A plate heat exchanger is stacked from 67 loose stainless 304 layers and brazed in a furnace. Its layers must not shift on the way, and afterwards the block has to hang on a sheet-metal stand.

- Four of these parts per exchanger: 6,000 a year.
- Layers: 101 high in total, each with 10.2 holes at (±35, ±90) from the middle.
- Behind the block come 15 mm of foam, then stand and housing wall, together 3.9 thick, with 6.6 holes at the same places.
- The block weighs roughly 10 kg; a pull of 100 N may come on its air connection.
- Nothing may stand out of the block's front face.
- The inside of the stack carries air at 10 bar; these holes lie outside its channels.

One rod can do both jobs: pin the stack in the furnace and carry it for life. Made of the same 304 as the layers, it expands with them and takes the same braze. At 10 across, it leaves 0.1 all round in the 10.2 holes, enough to drop the layers on and still narrow enough for the braze to fill.

The length is 116: the 101 of the stack plus 15 through the foam, so the block stands off its stand without squeezing the foam. The plain rod has no shoulder to set that 15 and slides in its holes until it is brazed, so the furnace jig must hold the rearmost layer 15 above the posts' tapped ends. That end is tapped M6, 16 deep, for a bolt through the 6.6 holes. The other end finishes flush with the front face and has a 0.5 chamfer, to lead the layers on.

The load is small: even if one post took all 200 N across its 15 free length, it would see 200 × 15 / 85 mm³ = 35 MPa where the tapped hole hollows it. Bright bar is already to size, so sawing, one tapped hole and a chamfer finish it.

The part in CadQuery (millimetres):

```python
"""Exchanger post. The layers are stacked on four of these for the furnace; their tapped ends then carry the block on its stand."""

import cadquery as cq

PITCH = {4: 0.7, 5: 0.8, 6: 1, 8: 1.25, 10: 1.5, 12: 1.75}  # ISO 261
CORE = {4: 3.3, 5: 4.2, 6: 5, 8: 6.8, 10: 8.5, 12: 10.2}
END_T = 4.76
SPACER_T = 0.91
LEAF_PLATE_T = 0.76
CHANNELS = 16
CHAMBER_T = 30
LAGGING_T = 15
POST_D = 10
POST_THREAD_L = 16
PACK_T = CHANNELS * SPACER_T + (CHANNELS - 1) * LEAF_PLATE_T
STACK = (END_T, PACK_T, END_T, CHAMBER_T, END_T, PACK_T, END_T)  # end, precooler, divider, separator, divider, evaporator, end


def tap(d, depth):
    """A tapped hole up from the origin, with its core hole ending in the drill's point."""
    core = CORE[d]
    core_depth = depth + 3 * PITCH[d]
    return (
        cq.Workplane("XZ")
        .polyline([
            (0, 0),
            (d / 2, 0),
            (d / 2, depth),
            (core / 2, depth),
            (core / 2, core_depth),
            (0, core_depth + 0.3 * core),
        ])
        .close()
        .revolve(360, (0, 0), (0, 1))
    )


post = (
    cq.Workplane("XY")
    .circle(POST_D / 2)
    .extrude(LAGGING_T + sum(STACK))
    .faces(">Z")
    .edges()
    .chamfer(0.5)
    .cut(tap(6, POST_THREAD_L))
)

result = post
```
